Two air pistons push this rack back and forth to swing a pinion. Datum: the rack's own axis, at mid-length.

The pinion has 24 teeth of module 0.8, 20 degrees, 9.5 wide, its axis 13.2 away. Behind the rack sits a saddle of bore 12.7, 25.4 long and centred, whose lips reach 1.8 past the axis toward the pinion. The pistons bear on the rack 26 each side of the middle. Each has an 8.0 socket 11.5 deep, mouth chamfer 0.6, and a 3 mm roll pin 5 in from that face, pointing at the pinion. For assembly, a 1.5 gauge pin comes through the saddle from behind, at the middle, and must hold the rack with a tooth gap facing the pinion.

The push is 294 N, and the travel 2.45 each way at most. Grease is fitted once, for life.

A round bar suits a bored saddle and turned pistons, so the rack is turned from C45, which also hardens well at the teeth. At 12.66 it slides with 0.04 of play.

The pitch line lies 13.2 − 9.6 = 3.6 from the axis. Tooth tips are on a flat at 4.4 and roots at 2.6, so the back stays fully round where the lips of the saddle hold it. The flat is 9.1 wide, which gives about 294 / (9.1 × 0.8 × 0.34) = 120 MPa at a pinion tooth, and less at the rack's. Nineteen gaps run along the bar; the travel uses only the middle seven.

The ends step down to 7.96 for 10 mm. Pistons push on the shoulders, so the pins only keep the pieces together. A 0.5 radius at each shoulder sits inside the socket's chamfer. The gauge-pin hole, 2.5 deep, is exactly behind the middle gap. Teeth are induction hardened and the back ground.

The model, in CadQuery:

```python
"""Rack."""

from math import pi, radians, tan
import cadquery as cq

DRILL_POINT = 140
ROOT_R = 0.5  # inside corners of hardened pieces
PLAY = 0.04  # clearance of the running and slip fits
TUBE_Y = 13.2
MODULE = 0.8
TEETH, PRESSURE_ANGLE = 24, 20
PITCH_R = MODULE * TEETH / 2
TOOTH_PITCH = pi * MODULE
SUPPORT_BORE = 12.7
SETTING_D, SETTING_DEPTH = 1.5, 2.5  # a gauge pin through the saddle holds the rack centred at assembly
RACK_D = SUPPORT_BORE - PLAY
RACK_L, RACK_GAPS = 52, 19  # between the pistons
RACK_PITCH_LINE = TUBE_Y - PITCH_R
RACK_END_L = 10
SOCKET_D = 8
ROLL_PIN_D = 3
ROLL_PIN_AT = 5
PISTON_CHAMFER = 0.5


def point_length(d):
    return d / 2 / tan(radians(DRILL_POINT / 2))


tip, root = RACK_PITCH_LINE + MODULE, RACK_PITCH_LINE - 1.25 * MODULE
slope = tan(radians(PRESSURE_ANGLE))
end_r = (SOCKET_D - PLAY) / 2

ends = (
    cq.Workplane("XY")
    .cylinder(RACK_L + 2 * RACK_END_L, end_r)
    .edges("%CIRCLE")
    .chamfer(PISTON_CHAMFER)
)
rack = (
    cq.Workplane("XY")
    .cylinder(RACK_L, RACK_D / 2)
    .edges("%CIRCLE")
    .chamfer(PISTON_CHAMFER)
    .union(ends)
)
rack = (
    rack.edges("%CIRCLE")
    .filter(lambda e: abs(e.radius() - end_r) < 1e-4 and abs(abs(e.Center().z) - RACK_L / 2) < 1e-3)
    .fillet(ROOT_R)
)
rack = rack.cut(
    cq.Workplane("XY")
    .box(RACK_D, RACK_D, RACK_L + RACK_END_L, centered=(False, True, True))
    .translate((tip, 0, 0))
)

# Tooth gaps, one on the middle
wide, narrow = TOOTH_PITCH / 4 + MODULE * slope, TOOTH_PITCH / 4 - 1.25 * MODULE * slope
gaps = cq.Workplane("XZ")
for i in range(RACK_GAPS):
    z = (i - (RACK_GAPS - 1) / 2) * TOOTH_PITCH
    gaps = gaps.polyline([(root, z - narrow), (tip, z - wide), (tip, z + wide), (root, z + narrow)]).close()
rack = rack.cut(gaps.extrude(RACK_D, both=True))

roll_pin_z = RACK_L / 2 + ROLL_PIN_AT
rack = rack.cut(
    cq.Workplane("YZ")
    .pushPoints([(0, -roll_pin_z), (0, roll_pin_z)])
    .circle(ROLL_PIN_D / 2)
    .extrude(RACK_D, both=True)
)

# Timing hole for the gauge pin, behind the middle gap
setting_hole = (
    cq.Workplane("XY", origin=(-RACK_D / 2, 0, 0))
    .polyline([
        (0, 0),
        (0, SETTING_D / 2),
        (SETTING_DEPTH, SETTING_D / 2),
        (SETTING_DEPTH + point_length(SETTING_D), 0),
    ])
    .close()
    .revolve(360, (0, 0, 0), (1, 0, 0))
)
rack = rack.cut(setting_hole)

result = rack
```
